Under the nose of a 67 g foam toy aircraft, a piece must hold the front landing leg and look like a small camera facing forward. The datum is the leg's axis at the wing's flat underside, y aft, z up. Two 1.7 × 6 mm screws with 3.2 mm heads enter bosses at (±10, -0.5) from below; their heads must seat at z = -2.2. The leg is 6.6 mm wide and 6 mm deep and stops with its flat head at z = -11. Two sprung barbs, 2.4 mm wide, stand out 0.65 mm from its sides and need an edge to catch at z = -17.5. Hard landings put up to 26 N on the wheel, whose axle is at z = -29.8. The wing's tip is 18 mm ahead. Owners must be able to pull the leg out. The line needs 100,000 a year.

Socket, screw plate and dummy camera are one ABS injection moulding, which saves joints and assembly.

The socket's bore is 7.0 × 6.4 mm at the mouth, 0.4 mm over the leg each way, with 1 mm walls there. The leg lands on two ledges at z = -11. Each touches it over about 3.2 × 1.1 mm, so 26 N straight up gives under 4 MPa. Side windows end in sills at -17.5 mm for the barbs; they widen upward, so the upper mould half forms them without slides.

The plate is 1.2 mm thick, with pads that bring the screw seats down to -2.2 mm. The camera is 8.4 mm wide and cored from above, which keeps its walls thin. One slide forms the lens recess. A gusset below the camera stiffens the socket's front. A 26 N sideways knock at the wheel still has to be tested.

The part in build123d (millimetres):

```python
"""Nose gear mount. The leg's axis stands at x = 0, y = -84.5; z = 0 is the wing's flat underside."""

import math
from build123d import *

NOSE_GEAR_Y = -84.5
NOSE_SCREWS = [(-10, -85), (10, -85)]
SCREW_D, SCREW_L, SCREW_HEAD_D, SCREW_HEAD_H = SCREW = (1.7, 6, 3.2, 1.4)
CLEAR_D = 2.0
DRAFT = 0.7
SHUT_OFF = 2.5  # degrees, where steel shuts on steel
MOUNT_T = 1.2
GEAR_BORE, GEAR_WALL = (7, 6.4), 1  # at the socket's mouth
GEAR_MOUTH, GEAR_SILL, GEAR_STOP = -23, -17.5, -11
GEAR_WINDOW_W = 2.8  # at the sill
GEAR_LEDGE = (3.2, 1.3)  # on which the leg lands
GEAR_SEAT = -2.2  # under the heads of the gear's screws
NOSE_GUSSET = (5, 2.6)  # below the camera: width, depth
CAMERA_FRONT, CAMERA_W, CAMERA_H, LENS_Z, LENS_D = -97.3, 8.4, 13.6, -10, 2.6
HANGING = (Align.CENTER, Align.CENTER, Align.MAX)


def both_sides(half):
    """A closed outline from its +x half."""
    return [*half, *[(-x, y) for x, y in reversed(half) if x > 0]]


def lean(height, angle=DRAFT):
    return abs(height) * math.tan(math.radians(angle))


def wedge(lower, upper):
    """A block between two rectangles, each (x0, x1, y0, y1, z)."""
    return Solid.make_loft([Wire.make_polygon([(x0, y0, z), (x1, y0, z), (x1, y1, z), (x0, y1, z)]) for x0, x1, y0, y1, z in (lower, upper)], ruled=True)


def gear_bore(top):
    """Takes a leg, which lands on two ledges."""
    with BuildPart() as bore:
        with BuildSketch(Plane.XY.offset(GEAR_MOUTH)):
            Rectangle(*GEAR_BORE)
        extrude(amount=top - GEAR_MOUTH, taper=0.5)
        x, y = GEAR_BORE[0] / 2, GEAR_BORE[1] / 2
        add(wedge((-x - 0.25, x + 0.25, -y - 0.25, y + 0.25, GEAR_MOUTH), (-x + 0.25, x - 0.25, -y + 0.25, y - 0.25, GEAR_MOUTH + 0.8)))
        half, edge = GEAR_LEDGE[0] / 2, y - GEAR_LEDGE[1]
        ledge = wedge((-half, half, edge, y + 0.5, GEAR_STOP), (-half - 0.1, half + 0.1, edge - 0.1, y + 0.5, top))
        add([ledge, ledge.rotate(Axis.Z, 180)], mode=Mode.SUBTRACT)
    return bore.part


def gear_windows():
    x0, x1, half = GEAR_BORE[0] / 2 - 0.15, GEAR_BORE[0] / 2 + GEAR_WALL + 0.15, GEAR_WINDOW_W / 2
    grow = lean(GEAR_SILL, SHUT_OFF)
    window = wedge((x0, x1, -half, half, GEAR_SILL), (x0 - grow, x1 + grow, -half - grow, half + grow, 0))
    return [window, window.rotate(Axis.Z, 180)]


def gear_socket():
    with BuildPart() as socket:
        with BuildSketch(Plane.XY.offset(GEAR_MOUTH)):
            RectangleRounded(GEAR_BORE[0] + 2 * GEAR_WALL, GEAR_BORE[1] + 2 * GEAR_WALL, 1.2)
        extrude(amount=-MOUNT_T - GEAR_MOUTH, taper=-0.6)
    return socket.part


def camera_hollow():
    return wedge((-2.6, 2.6, CAMERA_FRONT + 2.9, NOSE_GEAR_Y - 4.7, -CAMERA_H + 1.8), (-2.8, 2.8, CAMERA_FRONT + 2, NOSE_GEAR_Y - 4.5, 0))


def camera_lens():
    return Solid.make_cone(LENS_D / 2 - 0.1, LENS_D / 2 + 0.3, 12, Plane((0, CAMERA_FRONT + 1.7, LENS_Z), z_dir=(0, -1, 0)))


x, y = NOSE_SCREWS[1]
with BuildPart() as mount:
    with BuildSketch() as plate:
        Polygon(*both_sides([(0, CAMERA_FRONT - 0.4), (4.2, CAMERA_FRONT - 0.4), (x + 3.6, y - 2.4), (x + 2.6, y + 3.2), (5, NOSE_GEAR_Y + 4.8), (0, NOSE_GEAR_Y + 4.8)]), align=None)
        fillet([v for v in plate.vertices() if abs(v.X) > x], 2)
    extrude(amount=-MOUNT_T)
    with Locations((0, NOSE_GEAR_Y)):
        add(gear_socket())
    # Dummy camera: face, neck, bead and housing, each round below
    for y0, y1, shrink in ((CAMERA_FRONT, CAMERA_FRONT + 2.2, 0.2), (CAMERA_FRONT + 1.6, NOSE_GEAR_Y - 4, 0.6), (CAMERA_FRONT + 2.9, CAMERA_FRONT + 4, 0.1), (CAMERA_FRONT + 4.7, NOSE_GEAR_Y - 3.9, 0)):
        with BuildPart(mode=Mode.PRIVATE) as slab:
            half = CAMERA_W / 2 - shrink
            add(wedge((-half + 0.2, half - 0.2, y0 + (0.7 if y0 == CAMERA_FRONT else 0.15), y1 - 0.15, shrink - CAMERA_H), (-half, half, y0, y1, -MOUNT_T)))
            fillet(slab.edges().filter_by(Axis.Y).group_by(Axis.Z)[0], 2.4 - shrink)
        add(slab.part)
    half, wall = NOSE_GUSSET[0] / 2, NOSE_GEAR_Y - GEAR_BORE[1] / 2 - GEAR_WALL
    add(wedge((0.6 - half, half - 0.6, wall + 0.1, wall + 0.5, GEAR_MOUTH + 0.4), (-half, half, wall - NOSE_GUSSET[1], wall + 0.5, 0.6 - CAMERA_H)))
    add([camera_hollow(), camera_lens()], mode=Mode.SUBTRACT)
    with Locations((0, NOSE_GEAR_Y)):
        add(gear_bore(-MOUNT_T), mode=Mode.SUBTRACT)
        add(gear_windows(), mode=Mode.SUBTRACT)
    with Locations(*NOSE_SCREWS):
        Cylinder(SCREW_HEAD_D / 2 + 0.4, -GEAR_SEAT, align=HANGING)
        Hole(CLEAR_D / 2, 3)

result = mount.part
```
